Several places on a pool robot need one small connector that stops a cross axle from turning, or stands a post upright on it. From the axle at x = 0, a 4.8 mm pin parallel to it lies at x = 8 mm and the post at x = 16 mm, square to both; axle and post are 4.8 mm crosses with 1.8 mm ribs, and the pin has a 6 mm collar, 1.4 mm thick, half sunk in each of the pieces it joins. The kit's grid gives 8 mm of width along the axle, a float can push along the post with 3 N, students push everything together by hand under no supervision, and a year's supply is 50,000.

One piece can do every job if it has all three holes: a cross hole for the axle, a round hole for the pin and a second cross hole turned upright for the post. At 8 mm pitch that makes a block 23.8 mm long and 7.8 mm square. Where a hole isn't needed, it stays empty.

The post's 3 N at 16 mm puts 48 N·mm on the axle. Shared by the four ribs this is about 1 MPa on the hole's flanks, so ABS will do, and it moulds accurately.

Hand assembly sets the fit. The cross holes are 0.04 mm wider than the axle, and only four crush ribs, 0.4 mm wide and 2 mm long, are tight. I expect an axle to slide at 20 to 30 N. Lead-ins at both ends guide it. The pin hole is 4.9 mm, with 6.2 x 0.8 mm counterbores for collar and barbs. The mould opens along the axle, and two side cores, one from each side, form the upright hole. They meet at its middle, as the crush ribs there and the lead-in at the far end would trap a single core.

The part in FreeCAD (millimetres):

```python
"""Cross block. The origin is the middle of the pin hole; the axle's hole is at x = 8 and the post's at x = -8, so x runs against the brief's, which starts at the axle."""

import math
import FreeCAD as App
import Part
from FreeCAD import Vector

PITCH = 8
PLAY = 0.2  # between neighbours on the grid, and in running fits
BEAM = PITCH - PLAY
HOLE_D = 4.9
CBORE_D, CBORE_DEPTH = 6.2, 0.8
AXLE_D = 4.8
AXLE_RIB = 1.8
CROSS_PLAY, CROSS_LAND = 0.04, 2.8  # a cross hole is this much wider than its axle, this far each way from its middle
CRUSH, CRUSH_RIB_W, CRUSH_RIB_L = 0.08, 0.4, 2  # only its four short crush ribs grip, so an axle slides to a push of 20 to 30 N
LEAD_IN = 0.3
DRAFT = 0.6
SLOPE = math.tan(math.radians(DRAFT))
BLOCK_HOLES = "Xo+"
Z = Vector(0, 0, 1)


def cross(less=0.0, z=0.0):
    """Section of the kit's cross axle."""
    radius, side = (AXLE_D - less) / 2, (AXLE_RIB - less) / 2
    reach = math.sqrt(radius**2 - side**2)
    arm = [
        Part.Arc(Vector(reach, -side, z), Vector(radius, 0, z), Vector(reach, side, z)).toShape(),
        Part.makeLine(Vector(reach, side, z), Vector(side, side, z)),
        Part.makeLine(Vector(side, side, z), Vector(side, reach, z)),
    ]
    return Part.Wire([edge.rotated(Vector(), Z, turn) for turn in (0, 90, 180, 270) for edge in arm])


def crush_ribs():
    """The crush ribs at the ends of the arms of the kit's cross hole, where it grips."""
    low = -CRUSH_RIB_L / 2
    bar = Part.makeBox(2 * AXLE_D, CRUSH_RIB_W, CRUSH_RIB_L, Vector(-AXLE_D, -CRUSH_RIB_W / 2, low))
    bars = bar.fuse(bar.rotated(Vector(), Z, 90))
    # turned to keep the cylinder's seam off the ribs
    core = Part.makeCylinder((AXLE_D - CRUSH) / 2, CRUSH_RIB_L, Vector(0, 0, low)).rotated(Vector(), Z, 45)
    return bars.cut(core)


def pin_hole(length):
    """What the kit's pin hole takes out of a piece, along z about the origin."""
    step, end = length / 2 - CBORE_DEPTH, length / 2 + CBORE_DEPTH
    half = [
        (HOLE_D / 2 + step * SLOPE, step),
        (CBORE_D / 2 - CBORE_DEPTH * SLOPE, step),
        (CBORE_D / 2 + CBORE_DEPTH * SLOPE, end),
        (0, end),
    ]
    points = [Vector(HOLE_D / 2, 0, 0)]
    points += [Vector(r, 0, z) for r, z in half]
    points += [Vector(r, 0, -z) for r, z in reversed(half)]
    profile = Part.Face(Part.makePolygon(points + points[:1]))
    return profile.revolve(Vector(), Z, 360)


def cross_hole(length):
    """What the kit's cross hole takes out of a piece: ribs in the middle of a straight land, then draft and a lead-in at each end."""
    land = CROSS_LAND
    middle = Part.Face(cross(-CROSS_PLAY, -land)).extrude(Vector(0, 0, 2 * land)).cut(crush_ribs())
    top = length / 2 + LEAD_IN / 2  # clear of the face
    mouth = Part.makeLoft([cross(-CROSS_PLAY, land), cross(-CROSS_PLAY - 3 * SLOPE * (top - land), top)], True, True)
    lead_in = Part.makeCone(AXLE_D / 2 - 1.2, AXLE_D / 2 + 0.6, 3 * LEAD_IN, Vector(0, 0, length / 2 - 2 * LEAD_IN))
    end = mouth.fuse(lead_in)
    return middle.multiFuse([end, end.mirror(Vector(), Z)])


def hole_places(holes, kinds):
    return [(k - (len(holes) - 1) / 2) * PITCH for k, kind in enumerate(holes) if kind in kinds]


def outline(holes, inset=0.0, z=0.0):
    """Outline of the block at height z, drawn in by the inset."""
    length = len(holes) * PITCH - PLAY
    left, right = [1 if kind in "VX" else BEAM / 2 - 0.2 for kind in (holes[0], holes[-1])]
    arcs = []
    for sx, sy, radius, start in ((1, 1, right, 0), (-1, 1, left, 90), (-1, -1, left, 180), (1, -1, right, 270)):
        centre = Vector(sx * (length / 2 - radius), sy * (BEAM / 2 - radius), z)
        arcs.append(Part.makeCircle(radius - inset, centre, Z, start, start + 90))
    edges = []
    for arc, following in zip(arcs, arcs[1:] + arcs[:1]):
        edges += [arc, Part.makeLine(arc.Vertexes[-1].Point, following.Vertexes[0].Point)]
    return Part.Wire(edges)


holes = BLOCK_HOLES

inset = BEAM / 2 * SLOPE
part = Part.makeLoft([outline(holes, inset, -BEAM / 2), outline(holes), outline(holes, inset, BEAM / 2)], True, True)
for kind, hole, turn in (("o", pin_hole, 0), ("+", cross_hole, 0), ("X", cross_hole, 90)):
    for x in hole_places(holes, kind):
        place = App.Placement(Vector(x, 0, 0), App.Rotation(Vector(1, 0, 0), turn))
        part = part.cut(hole(BEAM).transformed(place.toMatrix()))

result = part
Part.show(result)
```
